Design the live core of a robot welding torch's neck. It brings 350 A, shielding gas and the wire's 4 mm liner from the cable's terminal to the contact tip's holder.

Datum is the bottom of the terminal's socket, 12.1 mm across and 11 mm deep, into which the part is brazed. The tip holder screws on at the far end, M12 × 1 and 12 mm long. That end lies 218 mm along the terminal's axis and 46.5 mm to one side, tilted by 31°. The first 87 mm must be straight, inside a rigid holder, and so must the last 30 mm, where the nozzle's parts go on.

An insulating sleeve with a 1.5 mm wall and a metal jacket with a 15 mm bore surround the part. They are slid on from the end. The torch is cooled by air and gas only. 400 a year.

Sleeve and jacket limit the outside to 12 mm, which also fits socket and thread. Within that, the bore trades copper against gas. At 7 mm it leaves 26 mm² around the 4 mm liner, and 75 mm² of copper. The current density is then 350 / 75 = 4.7 A/mm², and 6.6 in the thread's core.

Copper keeps the loss small: about 54 µΩ over 229 mm, so 6.6 W at 350 A. Brass would give several times that.

The tube is straight for 107 mm, bends by 31° at a radius of 120 mm, and runs on for 57 mm. The radius is ten times the diameter, gentle enough for three nested tubes.

Sleeve and jacket can't be pushed round a finished bend. So the copper is cut and threaded straight, brazed to its terminal, sleeved, and then bent inside its jacket in one go.

CAD program (FreeCAD, mm):

```python
"""Torch neck. z runs along the terminal's axis, from 0 at the robot wrist's bend axis; the bottom of the terminal's socket is at z = 187, and the neck bends toward -y."""

import FreeCAD as App
import Part
from FreeCAD import Vector

X = Vector(1, 0, 0)
Z = Vector(0, 0, 1)


class Layer:
    """One of the neck's tubes, from start on the torch's axis to end on the nozzle's."""

    def __init__(self, d, bore, start, end):
        self.d = d
        self.bore = bore
        self.start = start
        self.end = end


HOLDER_Z1 = 274
NECK_LEAD = 20
NECK_R = 120
NECK_A = 31
NECK_TAIL = 45
CONDUCTOR = Layer(12, 7, 187, 12)  # 75 mm2 of copper for 350 A
NOZZLE_AXIS = (
    App.Placement(Vector(0, -NECK_R, HOLDER_Z1 + NECK_LEAD), App.Rotation(X, NECK_A))
    * App.Placement(Vector(0, NECK_R, NECK_TAIL), App.Rotation())
)  # z = 0 at the insulation's end
layer = CONDUCTOR

knee = HOLDER_Z1 + NECK_LEAD
outer = Part.Face(Part.Wire(Part.makeCircle(layer.d / 2)))
inner = Part.Face(Part.Wire(Part.makeCircle(layer.bore / 2)))
tube = outer.cut(inner).Faces[0]

lead = tube.translated(Z * layer.start).extrude(Z * (knee - layer.start))
bend = tube.translated(Z * knee).revolve(Vector(0, -NECK_R, knee), X, NECK_A)
tail = tube.translated(Z * -NECK_TAIL).extrude(Z * (NECK_TAIL + layer.end))
tail = tail.transformed(NOZZLE_AXIS.toMatrix())
neck = lead.fuse(bend).fuse(tail).removeSplitter()

result = neck
Part.show(result)
```
